Guests should see their food through this door, which closes the right side of a serving robot's lowest level and swings open by 100 degrees. From the robot's centre, x outward and y rearward, its pivot is at (204, 178); the tray inside runs straight at x = 212 and bends round (77, -50) in front with 135 mm radius and round (12, 97) behind with 200 mm. A column bounds the front at 48 to 59 degrees round the front bend. Two pivot shoes, with channels 6.2 mm wide and 38 mm long, have their floors at z = 0 and 224.5 and their M3 screws 25 mm ahead of the pivot, 7 mm inside each floor; an M4 screw holds a magnet's seat at z = 222, 45 degrees round the front bend. Each shoe's boss reaches 6 mm round the pivot and 12 mm inside its floor, and a fixed pane starts 7.5 mm behind the pivot. The next door starts at z = 243, hanging takes 7.5 mm of lift, hands pull with up to 15 N, and 2,000 are made yearly.

It has to be clear, stiff and held at one edge only, so I use acrylic. The shoes' channels fix the thickness: over 38 mm the rear curve takes 0.9 mm of their 6.2, which leaves room for 5 mm sheet.

The leaf runs 5 mm outside the tray and follows its bends. It bends in one direction only at any place, so it is cut flat, with all its holes, and draped hot over a form. New sheet shrinks by about 2% when it is first heated, which would bring the shoes' floors 4.5 mm too close, so it is shrunk in the oven before it is cut. That also thickens it by about 4%, to 5.2 mm; sheet that comes out over 5.3 mm does not fit the channels and is not used. No mould is needed.

It is 234 mm high, from z = -2 to 232. The 11 mm up to the next door let it be lifted by 7.5 mm on to its pivot. The front edge is cut to the column's changing line, and its two corners are rounded.

At the pivot, the sheet is trimmed level with both shoe floors and notched round the shoes' bosses. The screw holes are 3.6 mm for M3 and 4.5 mm for M4, since acrylic cracks if a screw forces its way through.

The model, in CadQuery:

```python
"""Lower right door. z = 0 is its lower edge, 2 mm below the lower shoe's floor; x runs to the robot's left, so the door lies at -x."""

import math
import cadquery as cq

CLEAR = {3: 3.4, 4: 4.5, 5: 5.5, 6: 6.6, 10: 10.5}  # ISO 273 clearance holes
TRAY_Z, TRAY_PITCH, LID_Z = 297, 245, 1014
TRAY_LEVELS = tuple(TRAY_Z + k * TRAY_PITCH for k in range(3))
LEVELS = (*TRAY_LEVELS, LID_Z)
TRAY_X = 212
TRAY_NOSE = -185
TRAY_REAR = 297
TRAY_FRONT_R = 135
TRAY_REAR_R = 200
FRONT_CENTRE, REAR_CENTRE = (TRAY_X - TRAY_FRONT_R, TRAY_NOSE + TRAY_FRONT_R), (TRAY_X - TRAY_REAR_R, TRAY_REAR - TRAY_REAR_R)
COVER_H = 234
COVER_DROP = 5
DOOR_GAP = 5
DOOR_T = 5
DOOR_HEEL = 4.5
SHOE_ANGLE, SHOE_R = 16, TRAY_REAR_R + DOOR_GAP + DOOR_T / 2 - 0.4  # a shoe's screw on the rear arc: an open door leaves about 330 clear
SHOE_L, SHOE_W, SHOE_H, SHOE_T, SHOE_SCREW = 44, 12, 12, 4, (25, 7)  # the fittings at the doors' corners
LEDGE_DROP = 8
LEDGE_T = 4
COLLAR_T = 1
PIN_STUB = 7
DOOR_FLOAT = PIN_STUB + 0.5
SHOE_LIFT = COVER_DROP - LEDGE_DROP + COLLAR_T + SHOE_T  # from a cover's lower edge up to the lower shoe's floor
SHOE_DROP = LEDGE_DROP + LEDGE_T + DOOR_FLOAT + SHOE_T  # from a tray down to the upper shoe's floor
DOOR_EDGE = ((292, 48), (306, 55), (345, 59), (410, 58), (527, 53), (645, 52), (765, 54), (865, 58), (955, 62), (1017, 65))  # height, and how far the door wraps round
CATCH_ANGLE = 45
CATCH_DROP = 26


def sin(degrees):
    return math.sin(math.radians(degrees))


def cos(degrees):
    return math.cos(math.radians(degrees))


def fair_slopes(knots, values):
    rates = [(b - a) / (v - u) for a, b, u, v in zip(values, values[1:], knots, knots[1:])]
    return [rates[0], *(2 * p * q / (p + q) if p * q > 0 else 0 for p, q in zip(rates, rates[1:])), rates[-1]]


def eased(knots, values, at):
    """The value at a place on a smooth curve through the given ones that never overshoots them."""
    slopes = fair_slopes(knots, values)
    k = min(max(sum(knot <= at for knot in knots) - 1, 0), len(knots) - 2)
    step = knots[k + 1] - knots[k]
    t = (at - knots[k]) / step
    return (1 - t) ** 2 * ((1 + 2 * t) * values[k] + t * step * slopes[k]) + t * t * ((3 - 2 * t) * values[k + 1] + (t - 1) * step * slopes[k + 1])


def on_front_arc(radius, angle):
    return FRONT_CENTRE[0] + radius * cos(angle), FRONT_CENTRE[1] - radius * sin(angle)


def on_rear_arc(radius, angle):
    return REAR_CENTRE[0] + radius * cos(angle), REAR_CENTRE[1] + radius * sin(angle)


def shoe_height(level):
    """From a cover's lower edge to the floor of the upper shoe."""
    return LEVELS[level + 1] - SHOE_DROP - LEVELS[level] + COVER_DROP


def pivot_angle(along):
    """The angle on the rear arc so far behind the pivot."""
    return SHOE_ANGLE + math.degrees(math.atan2(SHOE_SCREW[0] + along, SHOE_R))


def past_pivot(along):
    """The plane that touches the left covers so far behind the pivot: x runs rearward, y up."""
    angle = pivot_angle(along)
    return cq.Plane(origin=(*on_rear_arc(SHOE_R, angle), 0), xDir=(-sin(angle), cos(angle), 0), normal=(cos(angle), sin(angle), 0))


def corner_notch(along, z, way, up):
    """All of a left cover beyond a corner, rearward or forward and up or down."""
    return (
        cq.Workplane(past_pivot(along))
        .workplane(offset=-40)
        .center(50 * way, z + 150 * up)
        .rect(98, 298)
        .offset2D(1)
        .extrude(60)
    )


def door_edge(level):
    """Heights on a door, and the angle at which it ends there: its edge follows the column."""
    return [(COVER_H * k / 12, eased(*zip(*DOOR_EDGE), TRAY_LEVELS[level] - COVER_DROP + COVER_H * k / 12)) for k in range(13)]


DOOR_R = TRAY_FRONT_R + DOOR_GAP
level = 0

inner, outer, heel, top = DOOR_R, DOOR_R + DOOR_T, pivot_angle(DOOR_HEEL), shoe_height(level)
rear_inner, rear_outer = TRAY_REAR_R + DOOR_GAP, TRAY_REAR_R + DOOR_GAP + DOOR_T

leaf = (
    cq.Workplane("XY")
    .moveTo(*on_front_arc(outer, 70))
    .threePointArc(on_front_arc(outer, 35), on_front_arc(outer, 0))
    .lineTo(*on_rear_arc(rear_outer, 0))
    .threePointArc(on_rear_arc(rear_outer, heel / 2), on_rear_arc(rear_outer, heel))
    .lineTo(*on_rear_arc(rear_inner, heel))
    .threePointArc(on_rear_arc(rear_inner, heel / 2), on_rear_arc(rear_inner, 0))
    .lineTo(*on_front_arc(inner, 0))
    .threePointArc(on_front_arc(inner, 35), on_front_arc(inner, 70))
    .close()
    .extrude(COVER_H)
)

sections = [
    cq.Wire.makePolygon(
        [cq.Vector(*on_front_arc(r, a), z) for r, a in ((inner - 8, angle), (inner - 8, 75), (outer + 8, 75), (outer + 8, angle))],
        close=True,
    )
    for z, angle in door_edge(level)
]
leaf = leaf.cut(cq.Workplane(obj=cq.Solid.makeLoft(sections)))
leaf = (
    leaf.faces("<Z or >Z")
    .edges()
    .filter(lambda edge: abs(edge.Length() - DOOR_T) < 0.1 and edge.Center().y < FRONT_CENTRE[1] - 50)
    .fillet(4)
)

for z, up in ((SHOE_LIFT, 1), (top, -1)):  # each shoe's floor, boss and screw
    leaf = leaf.cut(corner_notch(-SHOE_L - 2, z, 1, -up))
    leaf = leaf.cut(corner_notch(-SHOE_W / 2 - 0.8, z + up * (SHOE_H + 0.8), 1, -up))
    leaf = leaf.cut(
        cq.Workplane(past_pivot(-SHOE_SCREW[0]))
        .center(0, z + up * SHOE_SCREW[1])
        .circle(1.8)
        .extrude(DOOR_T, both=True)
    )

catch = cq.Plane(
    origin=(*on_front_arc(inner - 5, CATCH_ANGLE), top + SHOE_DROP - CATCH_DROP),
    xDir=(0, 0, 1),
    normal=(cos(CATCH_ANGLE), -sin(CATCH_ANGLE), 0),
)
leaf = leaf.cut(cq.Workplane(catch).circle(CLEAR[4] / 2).extrude(20))

result = leaf.mirror("YZ")
```
